Carries the lower eye of a robot's spring balancer beside an iron lug.

- Datum: the lug's machined face, outward positive. The lug is 44 mm thick, with a 60 mm bore and room for threads round it.
- The eye lies from 40 to 104 mm. Its two tapered roller bearings have 50 mm bores and span 49 to 95 mm.
- A 60 mm lip seal lies from 40.5 to 48.5 mm.
- A disc closes the outer end and clamps the bearings through a 0.5 mm shim on the pin's end; it needs an M12 thread.
- Load: 16 kN across the pin at 72 mm. The eye swings through about 145°.
- The bearings slide on by hand on site.
- 300 a year.

The pin is a cantilever, so it needs a firm root. A 104 mm flange, 16 mm thick, sits against the lug, held by six M8 screws on an 82 mm circle. A 59.98 mm shank, 36 mm long, sits in the lug's bore and takes the shear off the screws. The heads are sunk and stay clear of the eye.

Outside the flange, a 59.98 mm land runs to 49 mm and carries the seal. A 49.98 mm journal follows, to 94.5 mm: 0.5 mm short of the bearings, which leaves room for the shim.

Stress is modest. At the flange it is 16 kN x 56 mm on 60 mm: 42 MPa. At the journal's step it is 16 kN x 23 mm on 50 mm: 30 MPa.

I turn it from quenched and tempered 42CrMo4 and grind land and journal, so that neither seal nor repeated fitting wears them.

CAD program (build123d, mm):

```python
"""Balancer pin."""

import math
from build123d import *

def polar(r, angle, about=(0, 0)):
    return (about[0] + r * math.cos(math.radians(angle)), about[1] + r * math.sin(math.radians(angle)))


def ring(circle, count, start=0):
    return [polar(circle / 2, start + 360 * k / count) for k in range(count)]


LEAD_IN = 1
PLAY = 0.02
PIN_PLAY = 0.02
PITCH = {3: 0.5, 4: 0.7, 5: 0.8, 6: 1, 8: 1.25, 10: 1.5, 12: 1.75, 16: 2, 20: 2.5}  # ISO 261
TAP_DRILL = {3: 2.5, 4: 3.3, 5: 4.2, 6: 5, 8: 6.8, 10: 8.5, 12: 10.2, 16: 14, 20: 17.5}
CLEAR = {3: 3.4, 4: 4.5, 5: 5.5, 6: 6.6, 8: 9, 10: 11, 12: 13.5, 16: 17.5, 20: 22}  # ISO 273
SINK = {5: 10, 6: 11, 8: 15, 10: 18, 12: 20, 16: 26}  # counterbores
THREAD = {4: 10, 5: 13, 6: 14, 8: 18, 10: 22, 12: 26, 16: 32}  # depth of a blind thread
DRILL_POINT = 140
EYE_W = 64
LUG_T = 40
GAP = 8
PIVOT = dict(journal=50, seat=80, width=20, shank=60, seal=8, relief=70, flange=104, flange_t=16, circle=82, screw=8)  # ISO 355 32010
PIVOT_SCREWS = 6
END_SCREW = 12
SHIM = 0.5
LONG_JOURNAL = EYE_W - 2 * (PIVOT["seal"] + 1) - SHIM
FOREARM_FACE = EYE_W / 2 + GAP + LUG_T
WRIST_FACE = FOREARM_FACE + GAP + LUG_T
LEVEL_ROD_Z = -(WRIST_FACE + GAP + EYE_W / 2)
CHEEK_FACE = -LEVEL_ROD_Z + EYE_W / 2 + GAP
BALANCER_Z = 280


def turned(outline):
    """A solid of revolution about z from corners (diameter, z)."""
    return Solid.revolve(Face(Wire.make_polygon([(d / 2, 0, z) for d, z in outline])), 360, Axis.Z)


def facing(x, y, z, side=1):
    """A place on a face that looks along +z (side 1) or -z (side -1)."""
    return Pos(x, y, z) * Rot(0 if side > 0 else 180, 0, 0)


def drill_point(d):
    return d / 2 / math.tan(math.radians(DRILL_POINT / 2))


def drill_depth(size, thread):
    return math.ceil(thread + 3 * PITCH[size])


def cut(tool, *points):
    """Takes the tool's shape out of the piece in hand, at each point of the places in force."""
    with Locations(*(points or [(0, 0)])):
        add(tool, mode=Mode.SUBTRACT)


def bore(*steps, lead=LEAD_IN, far_lead=0):
    """A bore of steps (diameter, depth) under a face, with a lead-in."""
    outline, top = [(0, 0), (steps[0][0] + 2 * lead, 0)], lead
    for d, depth in steps:
        outline += [(d, -top), (d, -depth)]
        top = depth
    if far_lead:
        outline[-1:] = [(d, far_lead - depth), (d + 2 * far_lead, -depth)]
    return turned(list(dict.fromkeys(outline)) + [(0, -top)])


def tapped(size, thread=None):
    thread, core = thread or THREAD[size], TAP_DRILL[size]
    depth = drill_depth(size, thread)
    return turned([(0, 0), (size, 0), (size, -thread), (core, -thread), (core, -depth), (0, -depth - drill_point(core))])


def counterbored(size, depth):
    return bore((SINK[size], size + 0.5), (CLEAR[size], depth), lead=0)


def pin_holes(pivot):
    return ring(pivot["circle"], PIVOT_SCREWS)


def broken(outline, *which, size=LEAD_IN):
    """An outline of corners (diameter, z) with a chamfer at the corners of these numbers."""
    result = []
    for k, (d, z) in enumerate(outline):
        if k not in which:
            result.append((d, z))
            continue
        for e, w in (outline[k - 1], outline[(k + 1) % len(outline)]):
            run = math.hypot((e - d) / 2, w - z)
            result.append((d + (e - d) * size / run, z + (w - z) * size / run))
    return result


def pin_outline(pivot, shank, journal=0, stub=0, neck=0):
    """A flanged pin. Under the flange: the shank, then a journal. Above it, if stub: a seal land up to that height, then a journal."""
    d, flange, t, inner, outer = pivot["shank"] - PLAY, pivot["flange"], pivot["flange_t"], pivot["journal"] - PIN_PLAY, PIVOT["journal"] - PIN_PLAY
    under = [(0, -shank - journal), *([(inner, -shank - journal), (inner, -shank)] if journal else []), (d, -shank), (d, 0), (flange, 0), (flange, t)]
    ends = {1, len(under) - 4, len(under) - 2, len(under) - 1}
    if not stub:
        return broken([*under, (0, t)], *ends)
    land, top = PIVOT["shank"] - PLAY, stub + LONG_JOURNAL
    root = [(neck, t), (neck, stub - 27), (land, stub - 15)] if neck else [(land, t)]
    over = [*root, (land, stub), (outer, stub), (outer, top), (0, top)]
    return broken(under + over, *ends, len(under + over) - 4, len(under + over) - 2)


def stub_to(middle, face):
    return middle - EYE_W / 2 + PIVOT["seal"] + 1 - face


BALANCER_PIN = pin_outline(PIVOT, LUG_T - 4, stub=stub_to(BALANCER_Z, CHEEK_FACE))


def make_pin(outline, pivot, *tapped_ends):
    with BuildPart() as pin:
        add(turned(outline))
        with Locations((0, 0, pivot["flange_t"])):
            cut(counterbored(pivot["screw"], pivot["flange_t"]), *pin_holes(pivot))
        with Locations(*[facing(0, 0, outline[-1 if end > 0 else 0][1], end) for end in tapped_ends]):
            cut(tapped(END_SCREW))
    return pin.part


result = make_pin(BALANCER_PIN, PIVOT, 1)
```
